Spray liquid enters a drone's nozzle lance through this short connector between a plastic body and a push-in hose union. Along its own axis, measured from the lance's axis, the body can hold it from 6.5 to 16 mm and feeds a 3 mm passage at the inner end; the union begins at 18 mm, takes a 6 mm round end to a stop at 34 mm, and grips it with a toothed ring. It carries up to 1.7 l/min of pesticide at 3.5 bar, in fittings rated for 10 bar, and must neither leak nor pull out when the hose is tugged. Yearly need: 1,500.

Pesticide calls for a corrosion-resistant metal, and the union's seal for a smooth surface, so I take 316 stainless. The toothed ring bites poorly on it and needs a groove. Ground 6 mm bar already has the diameter and finish that the union wants, and the lathe only drills, grooves and parts it off.

The stem is 27.5 mm long, from the passage at 6.5 mm to the union's stop at 34 mm. A 0.4 mm chamfer leads it past the union's seal. On smooth steel the toothed ring can slip when the hose is tugged, so a groove 0.3 mm deep and 2 mm wide, 24 to 26 mm from the lance's axis, gives the teeth a shoulder to catch. Beyond it, 7.6 mm of smooth steel is left for the seal. Before the stem is made, the union's maker must confirm the groove's exact place and width.

In the body it is moulded in. Two grooves, 2 mm wide and 5 mm in diameter, let the plastic flow in and lock it lengthwise. They also lengthen the path for a leak. At 10 bar the liquid pushes with only 28 N; tugs on the hose come on top.

The 3 mm bore matches the passage. At 1.7 l/min the liquid runs at about 4 m/s, which costs little of the 3.5 bar.

The part in FreeCAD (millimetres):

```python
"""Inlet stem."""

import FreeCAD as App
import Part
from FreeCAD import Vector

PORT_L = 34
HOSE = 6
PORT_SEAT = 6.5
PORT_BORE, PORT_GROOVE, PORT_GROOVE_W, PORT_GROOVES = 3, 5, 2, (8, 11.5)  # the grooves key and seal the stem in its boss
RING_GROOVE, RING_GROOVE_W, RING_GROOVE_AT = 5.4, 2, 24  # the teeth of the union's ring catch in it


def stem_profile(bore):
    r, groove = HOSE / 2, PORT_GROOVE / 2
    grooves = [corner for z in PORT_GROOVES for corner in ((r, z), (groove, z), (groove, z + PORT_GROOVE_W), (r, z + PORT_GROOVE_W))]
    ring, start, end = RING_GROOVE / 2, RING_GROOVE_AT, RING_GROOVE_AT + RING_GROOVE_W
    grooves += [(r, start), (ring, start), (ring, end), (r, end)]
    return [(bore / 2, PORT_SEAT), (r, PORT_SEAT), *grooves, (r, PORT_L - 0.4), (r - 0.4, PORT_L), (bore / 2, PORT_L)]


profile = [Vector(x, 0, z) for x, z in stem_profile(PORT_BORE)]
face = Part.Face(Part.makePolygon(profile + profile[:1]))

# A face looking along -y turns about +z into a solid with outward faces
result = face.revolve(Vector(0, 0, 0), Vector(0, 0, 1), 360)
Part.show(result)
```
